A display sits inside the control box of a cart's handle, and needs a cover that people can read it through. With the display off, the box's inside should not show.

The box is 1.5 mm steel sheet with an opening of 125 x 75, corners R8. From the opening's centre, studs 6 across stand behind the sheet at ±80 sideways and ±28 up and down. The display's face lies 2.0 behind the sheet's inner surface. The outside should be flush, with no edge to catch dirt or fingers.

People will press on it with a knuckle, say 50 N. It's used indoors and wiped clean. The box is open from behind until the display goes in. We build 200 a year.

Smoked acrylic lets a lit display through and hides what is dark behind it. At 200 a year it is milled from sheet, without a mould.

The window is stepped. The front part is 124.6 x 74.6 with R7.8 corners, 0.2 smaller than the opening all round, and 1.5 thick like the sheet, so the outside is flush. Behind it a rim stands out 5 mm past the opening on every side, 135 x 85 in all, and is bonded to the back of the sheet. No screws show.

The rim is 1.5 thick, which would leave 0.5 before a display at 2.0. At ±67.5 it also stays clear of the studs.

A push from outside pulls on the bond. The overlap is about 2,000 mm², so 50 N is 0.025 MPa, little for an adhesive. The window goes in from behind, before the display.

The acrylic also bends, and 0.5 behind it is too little for that. It is 3 thick across the 125 x 75 opening, with a plate stiffness of about 7,800 N mm at 3,000 MPa. If its edges can tilt on the narrow bond, 50 N in the middle pushes it in by 0.0159 x 50 x 75² / 7,800 = 0.57, onto a display at 2.0. So the display's designer is asked to set it back by 1, to 3.0 behind the sheet, with 1 mm washers on the studs and screws 2 longer. That leaves 1.5, and 0.93 under the push. The window stays the same, but the display must have moved before this is built.

CAD program (build123d, mm):

```python
"""Window. Lies flush in its opening; the rim is bonded behind the sheet."""

from build123d import *

SHEET = 1.5
WINDOW = (125, 75)
WINDOW_R = 8
WINDOW_RIM = 5
WINDOW_PLAY = 0.2

with BuildPart() as window:
    with BuildSketch():
        RectangleRounded(WINDOW[0] + 2 * WINDOW_RIM, WINDOW[1] + 2 * WINDOW_RIM, WINDOW_R + WINDOW_RIM)
    extrude(amount=-SHEET)
    with BuildSketch():
        RectangleRounded(WINDOW[0] - 2 * WINDOW_PLAY, WINDOW[1] - 2 * WINDOW_PLAY, WINDOW_R - WINDOW_PLAY)
    extrude(amount=SHEET)

result = window.part
```
